This pinion drives a 300 kg column along a fixed, hardened rack: module 2, 20 degrees, straight teeth, 20 mm wide.

Measure down from the gearbox's seat on the carriage. The gearbox looks down through a 56 mm hole in the carriage plate, which is 20 mm thick. Its shaft has a collar to 8 mm, then is 22 mm in diameter to 58 mm, with a 6 mm key whose top is 13.5 mm from the axis and an M8 thread in the end. The rack lies between 38 and 58 mm. The gearbox's distance from the rack will follow your pitch diameter.

The shaft gives 64 N m steadily and 112 N m at peak. The column needs at least 2 kN of push. Grease and some grinding dust. Twenty a year.

A push of 2 kN from 64 N m allows a pitch radius of 32 mm at most. Twenty teeth would leave only 3.7 mm of metal between keyway and tooth root. With 28 teeth the radius is 28 mm, the push is 2.3 kN, and 11.7 mm remains.

The teeth are 22 mm wide, 1 mm more than the rack on each side. At the 4 kN peak the tooth root sees 4,000 / (20 × 2 × 0.353) = 283 MPa. That and the hardened rack call for 42CrMo4, quenched and tempered, with hobbed and induction-hardened teeth.

A 42 mm hub passes up through the 56 mm hole. The 60 mm toothed part doesn't, so the pinion goes on from below. Its length of 51 mm stands 1 mm beyond the shaft's end, so the end screw and a washer clamp it against the collar.

The part in CadQuery (millimetres):

```python
"""Travel pinion: z = 0 is the hub's end on the shaft's collar, 8 mm below the gearbox's seat, and +Z points down."""

import math
import cadquery as cq


def polar(r, angle):
    return cq.Vector(r * math.cos(math.radians(angle)), r * math.sin(math.radians(angle)), 0)


KEY_W = 6
KEYWAY = 13.8
RACK_MODULE = 2
PINION_L = 51
PINION_HUB = 42
TRAVEL_TEETH = 28
BACKLASH = 0.05  # of a module, on each wheel


def spur_gear(module, teeth):
    """A 20 degree involute wheel with a tooth on +X."""
    pitch, angle = module * teeth / 2, math.radians(20)
    base, tip, root = pitch * math.cos(angle), pitch + module, pitch - 1.25 * module

    def half(r):
        roll = math.acos(min(base / r, 1))
        return math.degrees((math.pi / 2 - BACKLASH) / teeth + math.tan(angle) - angle - math.tan(roll) + roll)

    foot = half(base) + math.degrees((base - root) / root)
    radii = [base + (tip - base) * f for f in (0, 0.08, 0.25, 0.5, 0.75, 1)]
    edges = []
    for k in range(teeth):
        mid, step = 360 * k / teeth, 360 / teeth
        for side in (-1, 1):
            flank = [polar(r, mid + side * half(r)) for r in radii]
            toe = flank[0]
            edges.append(cq.Edge.makeSpline(flank))
            edges.append(cq.Edge.makeTangentArc(toe, -toe, polar(root, mid + side * foot)))
        edges.append(cq.Edge.makeThreePointArc(polar(tip, mid - half(tip)), polar(tip, mid), polar(tip, mid + half(tip))))
        edges.append(cq.Edge.makeThreePointArc(polar(root, mid + foot), polar(root, mid + step / 2), polar(root, mid + step - foot)))
    return cq.Wire.assembleEdges(edges)


TRAVEL_FACE = 22
PINION_BORE = 22 + 0.02

gear = (
    cq.Workplane("XY")
    .add(spur_gear(RACK_MODULE, TRAVEL_TEETH))
    .toPending()
    .extrude(TRAVEL_FACE)
    .translate((0, 0, PINION_L - TRAVEL_FACE))
)

hub = (
    cq.Workplane("XY")
    .circle(PINION_HUB / 2)
    .extrude(PINION_L - TRAVEL_FACE)
    .faces("<Z")
    .chamfer(0.5)
)

r = PINION_BORE / 2
bore = (
    cq.Workplane("XZ")
    .polyline([(0, 0), (r + 0.5, 0), (r, 0.5), (r, PINION_L - 0.5), (r + 0.5, PINION_L), (0, PINION_L)])
    .close()
    .revolve(360, (0, 0, 0), (0, 1, 0))
)

keyway = cq.Workplane("XY").box(KEYWAY, KEY_W, PINION_L, centered=(False, True, False))

result = gear.union(hub).cut(bore).cut(keyway)
```
